Design the underside of a drone's right wing, from x = 68 to x = 900 mm off the centre line. Stations are mm behind the nose.

- Section NACA 2413. Leading edge at station 254 at the root and 316 at x = 740, then rounding to 423 at the tip; trailing edge at 478.
- Meets the upper skin on the chord plane; ribs and spars are bonded inside.
- An aileron fills x = 480 to 800. Its hinge is at station 432, height 2.4, and its nose radius is 6.3.
- A servo cover, 47 × 37, lies flush at x = 605 to 652, centred at station 388.
- A motor boom's saddle, 34.2 wide with 3 mm corners, comes through at x = 293, station 290 to 388.
- A rotor on that boom twists the inner wing with 19 N × 0.2 m = 3.8 N·m. In a hard landing, the leg under the boom twists it with 80 N × 0.1 m = 8 N·m.
- Sun and dry weather, 0 to 40 °C; 120 a year.

An 832 mm shell with one smooth outer face suits vacuum forming. I use 0.9 mm ASA, which stands sunlight, and form it in a hollow tool so that the outside takes the tool's shape. The split on the chord plane lets it leave the tool.

The closed wing carries the twist in shear. With about 3,600 mm² enclosed just inboard of the boom, the landing's 8,000 / (2 × 3,600 × 0.9) gives 1.2 MPa. The ribs keep the thin sheet in shape.

The openings are routed after forming:

- The aileron's cut-out starts at station 427.8 and leaves 0.7 mm at each end. Its front edge reaches back over the aileron's nose, so only a narrow gap shows.
- The servo window is 47.8 × 38 mm.
- The saddle window is 34.8 × 98.6 mm, 0.3 mm clear all round.

The rim stops 0.09 mm short of the chord plane, which leaves room for glue in the seam. Along the trailing edge the wing is thinner than two sheets, so there the skin's inner face is sanded flat to the rim's level: over the last 7 mm it thins from 0.9 to 0.3 mm.

The model, in build123d:

```python
"""Right lower skin."""

import functools
import math
from bisect import bisect
from build123d import *

RIGHT, LEFT = SIDES = (1, -1)
UPPER, LOWER = (1, -1)
SEAM = 0.09  # each shell's rim stands off the parting by half a glue line
DRAFT = 3
WING_ROOT, HALF_SPAN, TRAILING = 68, 900, 478
LEADING = [(0, 248), (740, 316), (802, 323), (829, 330), (847, 337), (865, 349), (877, 362), (885, 376), (891, 389), (897, 409), (900, 423)]
WING_FOIL = (0.13, 0.02, 0.4)  # NACA 2413: thickness, camber, half the trailing edge
CAMBER_AT = 0.4
SKIN_WALL = 0.9
AILERON_AT = 640
AILERON_SPAN = 320
AILERON_HINGE = 432
AILERON_Z = 2.4
SHROUD = {UPPER: 3.8, LOWER: 4.2}
END_GAP = 0.7
CHEEK_IN = AILERON_SPAN / 2 + END_GAP
LINK = 50
SERVO_CASE = (21, 23.5, 8)
SERVO_OFFSET = 6
COVER_X = (-35, 12)
COVER_WIDTH = 37
WING_SERVO_DROP = 4.1
WING_COVER_SLOPE = 3.5
BOOM_X = 293
BOOM_SIDE = 37
BOOM_WALL = 1
SADDLE = (290, 388)
SADDLE_WIDTH = BOOM_SIDE - 2 * BOOM_WALL - 0.8
LEAN = math.tan(math.radians(DRAFT))


def through(rows, at):
    """The values at a place on smooth curves that pass through the rows and never overshoot them."""
    steps = [b[0] - a[0] for a, b in zip(rows, rows[1:])]
    rates = [[(v - u) / h for u, v in zip(a[1:], b[1:])] for a, b, h in zip(rows, rows[1:], steps)]
    between = [[3 * (g + h) * p * q / ((2 * g + h) * p + (g + 2 * h) * q) if p * q > 0 else 0 for p, q in zip(a, b)] for a, b, g, h in zip(rates, rates[1:], steps, steps[1:])]
    slopes = [rates[0], *between, rates[-1]]
    k = min(max(bisect([r[0] for r in rows], at) - 1, 0), len(steps) - 1)
    t, h = (at - rows[k][0]) / steps[k], steps[k]
    return [(1 + 2 * t) * (1 - t) ** 2 * a + t * (1 - t) ** 2 * h * p + t * t * (3 - 2 * t) * b + t * t * (t - 1) * h * q
            for a, b, p, q in zip(rows[k][1:], rows[k + 1][1:], slopes[k], slopes[k + 1])]


def lines(*corners):
    return [Edge.make_line(a, b) for a, b in zip(corners, corners[1:])]


def foil_point(u, chord, half, foil):
    """Distance behind the nose and height of a NACA four-digit section; u squared is the share of the chord."""
    thick, camber, edge = foil
    f = u * u
    swell = 5 * thick * (0.2969 * u - 0.126 * f - 0.3516 * f ** 2 + 0.2843 * f ** 3 - 0.1036 * f ** 4)
    mean = camber * (1 - ((f - CAMBER_AT) / (CAMBER_AT if f < CAMBER_AT else 1 - CAMBER_AT)) ** 2)
    return chord * f, chord * (mean + half * swell) + half * edge * f


def foil_arc(x, lead, trail, half, foil, inset=0, reach=1):
    """One face of an airfoil, from its nose back to a share of the chord, drawn in by inset."""
    chord, points = trail - lead, []
    for u in (k / 14 * math.sqrt(reach) for k in range(15)):
        (back, z), (back_0, z_0), (back_1, z_1) = (foil_point(v, chord, half, foil) for v in (u, u - 1e-4, u + 1e-4))
        sink = inset * (back_1 - back_0) / math.hypot(back_1 - back_0, z_1 - z_0)
        points.append(Vector(x, -(lead + back + inset * (1 - u) ** 3), z - half * (min(sink, 0.7 * abs(z)) if u < 0.5 else sink)))
    return Edge.make_spline(points, parameters=list(range(15)))


def leading(rows, x, inset=0):
    """The station of a leading edge; where it sweeps round, a wall's inside lies further back."""
    return through(rows, x)[0] + inset * (math.hypot(1, through(rows, x + 0.5)[0] - through(rows, x - 0.5)[0]) - 1)


def toward_tip(start, end, count=30):
    """Places for sections, ever closer as the tip rounds off."""
    return [end - (end - start) * (0.96 * (1 - k / count) ** 2.6 + 0.04 * (1 - k / count)) for k in range(count + 1)]


@functools.cache
def wing_half(half, start, end, inset=0):
    """One half of the wing, with a skirt that runs on past the parting."""
    sections, skirt = [], 3 + inset
    for x in toward_tip(start, end):
        arc = foil_arc(x, leading(LEADING, x, inset), TRAILING, half, WING_FOIL, inset)
        past = arc @ 1 + Vector(0, -2, -half * 0.3) if inset else arc @ 1 + Vector(0, -0.1, -half)
        sections.append(Wire([arc, *lines(arc @ 1, past, Vector(x, past.Y - LEAN * skirt, -half * skirt), arc @ 0 + Vector(0, LEAN, -half) * skirt, arc @ 0)]))
    return Solid.make_loft(sections)


def aileron_hinge(side=RIGHT):
    return Pos(side * AILERON_AT, -AILERON_HINGE, AILERON_Z)


def servo_axis(drop):
    """A surface servo's output, from the hinge: one link's length ahead of it."""
    return Pos(0, math.sqrt(LINK ** 2 - drop ** 2), -drop)


def cover_place(drop, slope=0):
    """The middle of a servo cover's inner face, from the hinge."""
    return servo_axis(drop) * Rot(-slope, 0, 0) * Pos(0, -SERVO_OFFSET, -SERVO_CASE[2] / 2)


WING_COVER = aileron_hinge() * cover_place(WING_SERVO_DROP, WING_COVER_SLOPE)


def patch(x0, x1, y0, y1, corner=0, mode=Mode.ADD):
    """A rectangle between limits, in the open sketch."""
    with Locations(((x0 + x1) / 2, (y0 + y1) / 2)):
        if corner:
            RectangleRounded(abs(x1 - x0), abs(y1 - y0), corner, mode=mode)
        else:
            Rectangle(abs(x1 - x0), abs(y1 - y0), mode=mode)


AILERON_CUT = {half: (AILERON_AT - CHEEK_IN, AILERON_AT + CHEEK_IN, ahead - AILERON_HINGE, -TRAILING - 20, 1.5) for half, ahead in SHROUD.items()}
COVER_CUT = (AILERON_AT + COVER_X[0] - 0.4, AILERON_AT + COVER_X[1] + 0.4, WING_COVER.position.Y - COVER_WIDTH / 2 - 0.5, WING_COVER.position.Y + COVER_WIDTH / 2 + 0.5, 3)
SADDLE_CUT = (BOOM_X - SADDLE_WIDTH / 2 - 0.3, BOOM_X + SADDLE_WIDTH / 2 + 0.3, 0.3 - SADDLE[0], -0.3 - SADDLE[1], 3.3)


@functools.cache
def wing_skin(half):
    with BuildPart() as skin:
        add(wing_half(half, WING_ROOT, HALF_SPAN))
        add(wing_half(half, WING_ROOT - 1, HALF_SPAN - SKIN_WALL, SKIN_WALL), mode=Mode.SUBTRACT)
        split(bisect_by=Plane.XY.offset(half * SEAM), keep=Keep.TOP if half == UPPER else Keep.BOTTOM)
        with BuildSketch():
            patch(*AILERON_CUT[half])
            if half == LOWER:
                patch(*COVER_CUT)
                patch(*SADDLE_CUT)
        extrude(amount=30, both=True, mode=Mode.SUBTRACT)
    return skin.part


result = wing_skin(LOWER)
```
